Heavy foam blocks lie on a row of beams that bridge two stands. A hot wire cuts the blocks right through.

Datum: the middle of the beam, at the height of the stands' top faces.

- Fixing: M6 threads in each stand's rail, 1,370 mm from the middle, in pairs 24 mm apart across the beam.
- On top: a foam strip, 2,500 x 45 x 20 mm, whose upper face must lie at 120 mm.
- Load: up to 1,065 N, spread over the middle 2,440 mm.
- Room: the wire's holders come down to 102 mm at 1,371 mm from the middle. The stands' upper parts begin at 1,415 mm.
- Under one of the beams, a 13 mm cable is clipped at 0 and ±900 mm.
- The screws must be reached from above. 200 a year.

Strip and table height leave exactly 100 mm, so I use 50 x 100 x 2 steel tube on edge. With 1,065 N on it, the bending moment is 405 N m. The section modulus is about 15,000 mm³, which gives 27 MPa, and the beam sags about 2 mm.

The ends are cut back at 55 degrees from upright. The bottom wall is 2,800 long and passes the screws by 30 mm, while the top wall is about 2,514, just longer than the strip. This opens the tube above the screws, so a key reaches them from above. It also takes the steel away from under the wire holders, which would pass a square end by only 2 mm.

The fixing holes are 8 mm for M6, because two welded stands never match exactly. Three 3.3 mm holes underneath take tapping screws for the cable clips. All five beams are drilled alike.

CAD program (CadQuery, mm):

```python
"""Cross beam. The sloped ends stay open, so that a key reaches the screws in the bottom wall.
x runs along the beam and z up. The origin is at mid-height of the tube, 50 mm above the brief's datum."""

import math
import cadquery as cq

SIDE_Y = 1580  # middle of the table to the middle of a stand
STAND_W = 450
TUBE_WALL = 2
RAIL_W = 30
RAIL_V = (STAND_W - RAIL_W) / 2
BEAM_W = 50
BEAM_H = 100
BEAM_L = 2800
BEAM_SLOPE = 55
BEAM_BOLT = 12
TAPPING_PILOT = 3.3
WELD_CLEAR = 8
TRUNK_CLIP_YS = (-900, 0, 900)


def tube(length, w, h, wall=TUBE_WALL):
    outside = cq.Workplane("XY").box(length, w, h).edges("|X").fillet(2 * wall)
    inside = cq.Workplane("XY").box(length, w - 2 * wall, h - 2 * wall).edges("|X").fillet(wall)
    return outside.cut(inside)


slope = math.radians(BEAM_SLOPE)
top_l = BEAM_L - 2 * BEAM_H * math.tan(slope)
side_view = (
    cq.Workplane("XZ")
    .polyline([
        (-BEAM_L / 2, -BEAM_H / 2),
        (BEAM_L / 2, -BEAM_H / 2),
        (top_l / 2, BEAM_H / 2),
        (-top_l / 2, BEAM_H / 2),
    ])
    .close()
    .extrude(BEAM_W, both=True)
)

bottom = cq.Workplane("XY", origin=(0, 0, -BEAM_H / 2))
beam_bolts = (
    bottom.rarray(2 * (SIDE_Y - RAIL_V), 2 * BEAM_BOLT, 2, 2)
    .circle(WELD_CLEAR / 2)
    .extrude(TUBE_WALL)
)
trunk_clips = (
    bottom.pushPoints([(y, 0) for y in TRUNK_CLIP_YS])
    .circle(TAPPING_PILOT / 2)
    .extrude(TUBE_WALL)
)

result = tube(BEAM_L, BEAM_W, BEAM_H).intersect(side_view).cut(beam_bolts).cut(trunk_clips)
```
